One power transistor, screwed to a live heat sink, has a bare metal back at another potential. Separate the two electrically while letting 9 W through.

- Transistor: TO-247, 15.9 wide, 21 high; its M3 screw hole is 3.2 across, lined with its own moulding, 6.2 below the top edge.
- Neighbouring devices on the same face begin 10.2 mm to either side of the screw's axis.
- The sink's flat face ends 18.1 below and 10.5 above that axis.
- Keep at least 1.5 mm of surface distance between the transistor's edge and the sink.
- Temperature drop at most 10 K.
- Clamped by the screw for the product's life.
- 300,000 needed a year.

Ceramic-filled silicone on glass cloth, 3 W/mK, insulates and fills the roughness of both faces without grease; the cloth keeps the screw's pressure from squeezing it out.

The heat crosses only the bare metal. On a TO-247 that is about 14 × 17 mm, less a ring of moulding some 7 mm across at the hole: 200 mm². At 0.5 mm thick the drop is 9 × 0.5 / (3 × 0.2) = 7.5 K, within the 10 K limit. A 2 W/mK grade of the same thickness would drop 9 × 0.5 / (2 × 0.2) = 11.3 K and miss it by 1.3 K.

The sheet stands 2 mm proud of the transistor all round, which makes it 19.9 × 25. That gives the surface distance and still leaves 0.25 mm to the neighbouring devices. The 3.2 hole matches the transistor's own and sits off centre, 8.2 from the top edge. Corners have a 1 mm radius. A plain flat outline like this is cut on a steel-rule die.

The part in CadQuery (millimetres):

```python
"""Insulating pad, ceramic-filled silicone on glass cloth, 3 W/mK. The origin is at the screw."""

import cadquery as cq

PAD_T, PAD_RIM = 0.5, 2  # only the boost switch has a bare back; the others lie on the sink in grease
PACKAGES = {  # width, height, thickness, thickness at the screw, hole below the top
    "bridge switch": (10.2, 15.9, 4.7, 2.7, 3.3),
    "boost diode": (10.2, 15.9, 4.7, 2.7, 3.3),
    "boost switch": (15.9, 21, 5, 5, 6.2),
    "rectifier": (22, 18.6, 3.5, 3.5, 3.8),
}

width, height, _, _, below = PACKAGES["boost switch"]
pad = (
    cq.Workplane("XY")
    .center(0, below - height / 2)
    .rect(width + 2 * PAD_RIM, height + 2 * PAD_RIM)
    .extrude(PAD_T)
    .edges("|Z")
    .fillet(1)
    .faces(">Z")
    .workplane(origin=(0, 0, 0))
    .hole(3.2)
)

result = pad
```
